A servomotor's casting can get hot enough to burn a hand, up to about 100 °C, and whoever reaches for it from the side must be warned first. The warning goes on the casting's painted side, a nearly upright flat that is 57 mm long and reaches 17 mm above and below the shaft's axis; a pocket for a screw head takes away the upper corner over the last 9 mm, from 11 mm above the axis. Splashing water and wiping are to be expected, and 20,000 are needed each year.

A warning is recognised by its shape before it is read, so the label is the yellow triangle used for hazard signs, with room for the hot-surface symbol.

Its sides are 27 mm, which makes it about 22.6 mm high with rounded corners. With its centre on the shaft's axis it reaches 14.8 mm up and 7.8 mm down, inside the flat. The point is at the top and in the middle, so the label stays clear of the pocket at the upper corner.

It is self-adhesive polyester film, 0.1 mm thick, which stands the 100 °C and needs no holes in a sealed casting. The corners are rounded to 0.8 mm against peeling, and the outline is die-cut.

CAD program (OpenSCAD, mm):

```openscad
// Heat label.

$fn = 96;

LABEL_T = 0.1;
HEAT_LABEL_SIDE = 27;
CORNER_R = 0.8;

module heat_label_outline() {
    offset(r = CORNER_R)
        offset(delta = -CORNER_R)
            rotate(90)
                circle(r = HEAT_LABEL_SIDE / 2 / cos(30), $fn = 3);
}

linear_extrude(height = LABEL_T)
    heat_label_outline();
```
